A robot's lifting column and its cable chain rise through the roof of a cabinet where people stand. The roof's opening is far too big, so we need something to close it: no gap over 6 mm, or fingers get in.

Positions are from the middle (x) and the cabinet's front (y). The opening is 216 wide, from y = 116 to 538, in a 2 mm roof with holes for M5 screws at x = ±121, y = 130, 245 and 520. The column is 200 × 250 with 10 mm corners, centred on (0, 405). The chain is 36 × 76, centred on (82, 168). Both travel 500 mm up and down and must never rub.

A fan blows 60 m³/h into the cabinet, and this is its only way out. 400 a year.

The closing piece is a flat sheet screwed under the roof, with one hole for the column and one for the chain. I laser-cut it from 2 mm DC01 and powder coat it.

Both holes leave 3 mm all round. At the column's corners that grows to 3 × √2 = 4.2 mm, still under 6. So small a gap needs setting to the column as built, so the six screw holes are 6.6 mm for M5. That gives 0.8 mm of shift each way before tightening.

The sheet is 268 mm wide and runs from y = 103 to 551, so it laps the opening on every side and has room for the screws.

The gaps add up to about 1,124 × 3 = 3,400 mm². The fan's air leaves through them at about 5 m/s, which helps to blow cardboard dust away from the moving parts.

CAD program (CadQuery, mm):

```python
"""Roof baffle."""

import cadquery as cq


CLEARANCE = {3: 3.4, 4: 4.5, 5: 5.5, 6: 6.6, 8: 9, 10: 11, 12: 13.5, 16: 17.5}
BASE_AXIS_Y = 405
COLUMN_W = 200
COLUMN_D = 250
COLUMN_WALL = 5
CHAIN = dict(x=82, t=36, w=76, y=168)
SKIN = 2
ROOF_Z = 1110
ROOF_OPENING_W, ROOF_OPENING_Y = 216, (116, 538)
BAFFLE_LAP, BAFFLE_GAP = 26, 3  # under the opening
BAFFLE_SCREW_YS = (130, 245, 520)


def both(size, middle=0):
    """Two places, size apart."""
    return middle - size / 2, middle + size / 2


def panel(u, v, corner):
    """A rounded plate under the roof's skin, between two values on each axis."""
    return (
        cq.Workplane("XY", origin=(sum(u) / 2, sum(v) / 2, ROOF_Z - 2 * SKIN))
        .rect(u[1] - u[0], v[1] - v[0])
        .extrude(SKIN)
        .edges("|Z")
        .fillet(corner)
    )


def baffle_screws():
    return [(x, y) for x in both(ROOF_OPENING_W + BAFFLE_LAP) for y in BAFFLE_SCREW_YS]


def make_roof_baffle():
    """Closes the roof's opening from below, to less than a finger round the column and the chain."""
    lap, gap, c = BAFFLE_LAP, BAFFLE_GAP, CHAIN
    plate = panel(both(ROOF_OPENING_W + 2 * lap), (ROOF_OPENING_Y[0] - lap / 2, ROOF_OPENING_Y[1] + lap / 2), 5)
    column = panel(both(COLUMN_W + 2 * gap), both(COLUMN_D + 2 * gap, BASE_AXIS_Y), 2 * COLUMN_WALL)
    chain = panel(both(c["t"] + 2 * gap, c["x"]), both(c["w"] + 2 * gap, c["y"]), 2)
    screws = (
        cq.Workplane("XY", origin=(0, 0, ROOF_Z - 2 * SKIN))
        .pushPoints(baffle_screws())
        .circle(CLEARANCE[6] / 2)
        .extrude(SKIN)
    )
    return plate.cut(column).cut(chain).cut(screws)


result = make_roof_baffle()
```
